A three-ring mechanical counter shows the volume set on a pipette. This ring shows the tens. It must move one digit when the ring above completes a turn, pass its own carry to the ring below, and stay locked in between.

Datum: underside of the ring, z = 0, on its axis.
- It turns on a fixed acetal tube, 11.27 mm across at z = 0 and 11.13 at z = 6.7.
- The ring below offers a thrust face 13.9 across at z = 0. The ring above rests at z = 6.7, and its two carry teeth sweep just over that level, out to 8.6 radius.
- Two pinions share an axle 11.25 from the axis: module 0.8, eight teeth, every other one longer. The upper one drives this ring from z = 5.5 up. The lower one has all its teeth up to z = 0.9 and the four long ones up to z = 1.95.
- The housing wall is 10.2 from the axis.
- Light finger torque, greased; 20,000 a year.

Ten digits and an eight-tooth pinion that moves a quarter turn per carry call for twenty teeth here: two teeth are then 36°, one digit. Acetal on the acetal tube would wear and squeak if dry, but greased and turned by a finger it runs well enough. Moulding forms teeth and drum in one shot, all along the pull.

From below there are two carry teeth 1.1 mm high, then a smooth 1.2 mm track, 17.28 mm across, on which the pinion's long teeth ride and lock. The gap between the carry teeth continues up through this track, so a long tooth can pass during a carry. Above it the digit band is unbroken and 3.1 mm high.

The twenty driven teeth end at z = 6.5. A collar rises 0.2 mm further to carry the next ring, whose carry teeth would otherwise rub on them. The bore tapers with the tube and keeps 0.1 mm of clearance a side. Teeth are thinned for backlash.

The model, in FreeCAD:

```python
"""Tens ring."""

import math
import FreeCAD as App
import Part
from FreeCAD import Vector

DRAFT = 0.6
PLAY = 0.2                      # running room between mouldings
DECK_Z = 21
TUBE_OD = 11.4
MODULE = 0.8
RING_TEETH = 20
BACKLASH = 0.16
DRUM_R, ROOT_R = MODULE * (RING_TEETH / 2 + 0.8), MODULE * (RING_TEETH / 2 - 1.3)
CARRY_T = 1.1
LOCK_T = 1.2
BAND_T = 3.3
GEAR_T = 1.1
COLLAR_T = 0.2                  # a driven ring carries the next on a collar, so that their teeth pass clear
DRUM_T, DRIVEN_T = LOCK_T + BAND_T, GEAR_T + COLLAR_T
TENS_Z = 27
SLOPE = math.tan(math.radians(DRAFT))
Z_AXIS = Vector(0, 0, 1)


def tooth(teeth, root, tip):
    """One involute tooth on +x, thinned for backlash."""
    pitch_r = MODULE * teeth / 2
    base = pitch_r * math.cos(math.radians(20))

    def flank(radius, side):
        involute = lambda r: math.tan(math.acos(min(base / r, 1))) - math.acos(min(base / r, 1))
        angle = math.pi / 2 / teeth - BACKLASH / 2 / pitch_r + involute(pitch_r) - involute(radius)
        return Vector(radius * math.cos(angle), side * radius * math.sin(angle), 0)

    start = Vector(root - 0.3, 0, 0)
    foot_a, base_a, pitch_a, tip_a = [flank(r, -1) for r in (root - 0.1, base, pitch_r, tip)]
    foot_b, base_b, pitch_b, tip_b = [flank(r, 1) for r in (root - 0.1, base, pitch_r, tip)]
    curves = [
        Part.LineSegment(start, foot_a),
        Part.LineSegment(foot_a, base_a),
        Part.Arc(base_a, pitch_a, tip_a),
        Part.Arc(tip_a, Vector(tip, 0, 0), tip_b),
        Part.Arc(tip_b, pitch_b, base_b),
        Part.LineSegment(base_b, foot_b),
        Part.LineSegment(foot_b, start),
    ]
    return Part.Face(Part.Wire([c.toShape() for c in curves]))


base_z = TENS_Z
drum_t = DRUM_T - COLLAR_T

low, step = CARRY_T, 360 / RING_TEETH
reach = DRUM_R + 1
flare = reach * math.tan(math.radians(step / 2))
one = tooth(RING_TEETH, ROOT_R, DRUM_R - 0.02)

# Drum, open between the two carry teeth
drum = Part.makeCylinder(DRUM_R, drum_t, Vector(0, 0, low))
corners = [Vector(0, 0, low), Vector(reach, -flare, low), Vector(reach, flare, low)]
gap = Part.Face(Part.makePolygon(corners + corners[:1])).extrude(Vector(0, 0, LOCK_T))
drum = drum.cut(gap)

# Core and collar
core = Part.makeCylinder(ROOT_R, low + drum_t + DRIVEN_T)

# Carry teeth, up to the roof of the gap
carry_tooth = one.extrude(Vector(0, 0, low + LOCK_T))
teeth = [carry_tooth.rotated(Vector(0, 0, 0), Z_AXIS, a) for a in (-step / 2, step / 2)]

# Driven gear
gear_tooth = one.extrude(Vector(0, 0, GEAR_T)).translated(Vector(0, 0, low + drum_t))
for i in range(RING_TEETH):
    teeth.append(gear_tooth.rotated(Vector(0, 0, 0), Z_AXIS, step / 2 + i * step))

ring = drum.multiFuse([core] + teeth)

bore = TUBE_OD / 2 + PLAY / 2 - (base_z - DECK_Z) * SLOPE
ring = ring.cut(Part.makeCone(bore, bore - 7 * SLOPE, 7))

result = ring.removeSplitter()
Part.show(result)
```
